Two cameras in a robot's head tilt together, from 10 degrees down to 30 degrees up, and need a common carrier. From the tilt axis and the head's centre: both cameras are 54 mm tall and centred on the axis in height, each with two M3 threads in its base, 18 mm before and behind the axis, at 61 mm to the left and 55 mm to the right, seen from the front. They weigh 0.15 and 0.26 kg. Stub axles, with an 8 mm pilot and three M3 threads on a 20 mm circle, meet the carrier 98 mm to each side, and turn in self-aligning bearings beyond it. A fixed 4 mm pin on one side, 21 mm above the axis, has to end the travel. A window bezel stands 38 mm in front of the axis. It is dry in there; 30 are needed yearly.

With 0.41 kg on board, weight and balance matter more than strength. A U of 3 mm 5052 sheet, which bends without cracking, is light and takes two bends.

The base lies 27 mm under the axis, so the cameras sit centred on it and the tilt motor hardly has to hold them. The ears are 196 mm apart outside and rise 60 mm, with the axis at half height.

The base reaches 35 mm back but only 24 mm forward. At 30 degrees up, its lower front corner swings to 36 mm in front of the axis, just clear of the bezel. At 32 mm forward it would strike.

The stop pin runs in a curved slot of 21 mm radius, 4.6 mm wide, which ends the travel to within a degree, so no separate stop is needed.

Bent ears are never quite true. The two 8 mm pilot holes are therefore reamed in line after bending. Each stub still leans with the ear that it is screwed to, and the self-aligning bearings take that up.

The part in FreeCAD (millimetres):

```python
"""Cradle. Carries both cameras about their centre of mass; the stop pin runs in the curved slot of an ear.

z = 0 is the underside of the base, 30 under the tilt axis; the cameras look toward -y.
"""

import math
import FreeCAD as App
import Part
from FreeCAD import Vector

SIDES = (-1, 1)
CLEAR = {3: 3.4, 4: 4.5, 5: 5.5, 6: 6.6, 8: 9}  # clearance holes, ISO 273
SHEET = 3  # thickness of the aluminium sheet
PORT_X = -61
TILT_RANGE = (-10, 30)
CRADLE_X, CRADLE_FRONT, CRADLE_BACK, CAMERA_H, ZOOM_X, CAMERA_HOLES = 98, -24, 35, 54, 55, 36
STUB_PCD = 20
STOP_PIN_R = 21
STUB_PILOT = 8


def circle_of(diameter, count, start=0):
    return [(diameter / 2 * math.cos(t), diameter / 2 * math.sin(t)) for t in (math.radians(start + 360 * k / count) for k in range(count))]


def rounded_block(half_width, bottom, height, radius):
    """A block with its two lower edges along y rounded."""
    block = Part.makeBox(2 * half_width, 2 * CRADLE_BACK, height, Vector(-half_width, -CRADLE_BACK, bottom))
    edges = [e for e in block.Edges if abs(e.CenterOfMass.z - bottom) < 1e-3 and abs(e.CenterOfMass.y) < 1e-3]
    return block.makeFillet(radius, edges)


def holes(points, d):
    """Round holes along x through both ears, at points (y, z)."""
    return [Part.makeCylinder(d / 2, 2 * CRADLE_X + 2, Vector(-CRADLE_X - 1, y, z), Vector(1, 0, 0)) for y, z in points]


def curved_slot(radius, start, end, width, centre_z):
    """A slot along an arc about the tilt axis, through both ears."""
    def at(r, angle, along=0):
        c, s = math.cos(math.radians(angle)), math.sin(math.radians(angle))
        return Vector(-CRADLE_X - 1, r * c - along * s, centre_z + r * s + along * c)

    w, middle = width / 2, (start + end) / 2
    arcs = [
        Part.Arc(at(radius + w, start), at(radius + w, middle), at(radius + w, end)),
        Part.Arc(at(radius + w, end), at(radius, end, w), at(radius - w, end)),
        Part.Arc(at(radius - w, end), at(radius - w, middle), at(radius - w, start)),
        Part.Arc(at(radius - w, start), at(radius, start, -w), at(radius + w, start)),
    ]
    return Part.Face(Part.Wire([a.toShape() for a in arcs])).extrude(Vector(2 * CRADLE_X + 2, 0, 0))


ear = CAMERA_H / 2 + SHEET

# the bent sheet; bends have an inner radius of one thickness
sheet = rounded_block(CRADLE_X, 0, 2 * ear, 2 * SHEET).cut(rounded_block(CRADLE_X - SHEET, SHEET, 2 * ear, SHEET))

outline = [(CRADLE_FRONT, 0), (CRADLE_BACK, 0), (CRADLE_BACK, 10), (22, ear), (22, 2 * ear), (-22, 2 * ear), (-22, ear), (CRADLE_FRONT, 10)]
side = Part.Face(Part.makePolygon([Vector(-CRADLE_X, y, z) for y, z in outline + outline[:1]])).extrude(Vector(2 * CRADLE_X, 0, 0))
top_edges = [e for e in side.Edges if abs(e.CenterOfMass.z - 2 * ear) < 1e-3 and abs(e.CenterOfMass.x) < 1e-3]
side = side.makeFillet(8, top_edges)

cuts = holes([(y, ear + z) for y, z in circle_of(STUB_PCD, 3, 90)], CLEAR[3])
cuts += holes([(0, ear)], STUB_PILOT)
cuts.append(curved_slot(STOP_PIN_R, 90 + TILT_RANGE[0], 90 + TILT_RANGE[1], 4.6, ear))
for x in (PORT_X, ZOOM_X):
    for s in SIDES:
        cuts.append(Part.makeCylinder(CLEAR[3] / 2, SHEET + 2, Vector(x, s * CAMERA_HOLES / 2, -1)))

cradle = sheet.common(side)
for tool in cuts:
    cradle = cradle.cut(tool)

result = cradle
Part.show(result)
```
